A measuring machine's vertical ram, 60 mm square and ceramic, is guided by air films about 8 µm thick, and this part is the body of one bearing, which carries a porous carbon disc 35.8 mm across and 3 mm thick as its running face and spreads 5 bar air behind it. It tilts on a ball of 8 mm diameter whose centre is 11 mm from the ram's face and which must not fall out during assembly, where a 7 × 1.5 mm O-ring is at hand; air comes from the side through an M5 fitting. The load is up to 250 N in normal running and briefly 400 N in an emergency stop, the cast wall behind is 18.7 mm from the ram at the ball's axis and, with its draft of 1.5°, nearer towards one side, a measuring scale on one face begins 21 mm from the ball's axis, and 1800 are needed a year.

The body is turned from 6061 bar, light and quick to cut, with grooves and port milled afterwards. At 40 mm across it passes the scale with 1 mm to spare. Over the carbon's 1007 mm², 250 N is 0.25 MPa, half the supply pressure. An emergency stop takes 0.40 MPa, at which the film gets thin and the carbon may touch for a moment.

The carbon is bonded into a 36 mm recess. The rim stands back 0.5 mm, so only carbon can meet the ceramic, and lapping after bonding makes the face true.

Behind the disc a ring groove of 11 mm radius and one across the middle, 3 mm wide and 0.6 deep, spread the air. The lands between them take the adhesive. A 2 mm hole links them to the M5 port, whose flat seals the fitting.

At the back a 118° cone centres the ball, and a groove above it holds the O-ring behind the ball. The height of 15 mm leaves 3.7 mm to the wall at the ball's axis, 3.1 mm at the body's edge where the wall leans in, and 2.7 mm of metal between cone and air groove.

The part in FreeCAD (millimetres):

```python
"""Pad 40."""

import math
import FreeCAD as App
import Part
from FreeCAD import Vector

LEAD_IN = 0.5
PITCH = {3: 0.5, 4: 0.7, 5: 0.8, 6: 1, 8: 1.25, 10: 1.5, 12: 1.75, 16: 2, 20: 2.5}
PAD_H = {28: 15, 40: 15, 60: 15, 80: 18}  # diameter: height
PAD_GROOVES = {28: (7.5,), 40: (11,), 60: (11, 21), 80: (11, 21, 31)}  # radii
CARBON_T = 3
PAD_RIM = 2
PAD_SETBACK = 0.5
GROOVE_W = 3
GROOVE_DEPTH = 0.6
PORT_FLAT = 0.5
PORT_DOWN = 4.2
PORT_THREAD = 5
BALL_R = 4
BALL_SUNK = 4
BALL_POCKET = 8.2
BALL_CONE = 118
CONE_TIP = BALL_R / math.sin(math.radians(BALL_CONE / 2))
KEEPER_BORE, KEEPER_CORD, KEEPER_Z, KEEPER_GROOVE = 7, 1.5, 2.2, 2  # an O-ring behind the ball keeps the pad on its stud
X, Z = Vector(1, 0, 0), Vector(0, 0, 1)


def tan(degrees):
    return math.tan(math.radians(degrees))


def span(size, middle=0):
    return (middle - size / 2, middle + size / 2)


def block(xs, ys, zs):
    return Part.makeBox(xs[1] - xs[0], ys[1] - ys[0], zs[1] - zs[0], Vector(xs[0], ys[0], zs[0]))


def rod(d, z0, z1, place=Vector(), up=Z):
    """A cylinder from z0 to z1 along up, measured from place."""
    return Part.makeCylinder(d / 2, z1 - z0, place + up * z0, up)


def turned(points):
    """Revolves a half section in (radius, z) about z."""
    corners = [Vector(x, 0, z) for x, z in points]
    face = Part.Face(Part.makePolygon(corners + corners[:1]))
    return face.revolve(Vector(), Z, 360)


d = 40

r, h, seat, grooves = d / 2, PAD_H[d], d / 2 - PAD_RIM, PAD_GROOVES[d]
pocket, tip = BALL_POCKET / 2, h - BALL_SUNK - CONE_TIP

p = turned([
    (0, CARBON_T),
    (seat, CARBON_T),
    (seat, PAD_SETBACK),
    (r, PAD_SETBACK),
    (r, h - LEAD_IN),
    (r - LEAD_IN, h),
    (pocket, h),
    (pocket, tip + pocket / tan(BALL_CONE / 2)),
    (0, tip),
])
p = p.cut(rod(KEEPER_BORE + 2 * KEEPER_CORD, *span(KEEPER_GROOVE, h - BALL_SUNK + KEEPER_Z)))
for ring_r in grooves:
    inner, outer = span(GROOVE_W, ring_r)
    top = CARBON_T + GROOVE_DEPTH
    p = p.cut(turned([(inner, 0), (outer, 0), (outer, top), (inner, top)]))
p = p.cut(block(span(2 * grooves[-1]), span(GROOVE_W), (0, CARBON_T + GROOVE_DEPTH)))
p = p.cut(block((r - PORT_FLAT, d), span(d), (0, h)))  # for the fitting's seal
port = Vector(0, 0, h - PORT_DOWN)
p = p.cut(rod(5, r - PORT_FLAT - PORT_THREAD, r, port, X))
p = p.cut(rod(5 - PITCH[5], grooves[-1] - 1.2, r, port, X))
p = p.cut(rod(2, CARBON_T, h - PORT_DOWN, Vector(grooves[-1], 0, 0)))

result = p.removeSplitter()
Part.show(result)
```
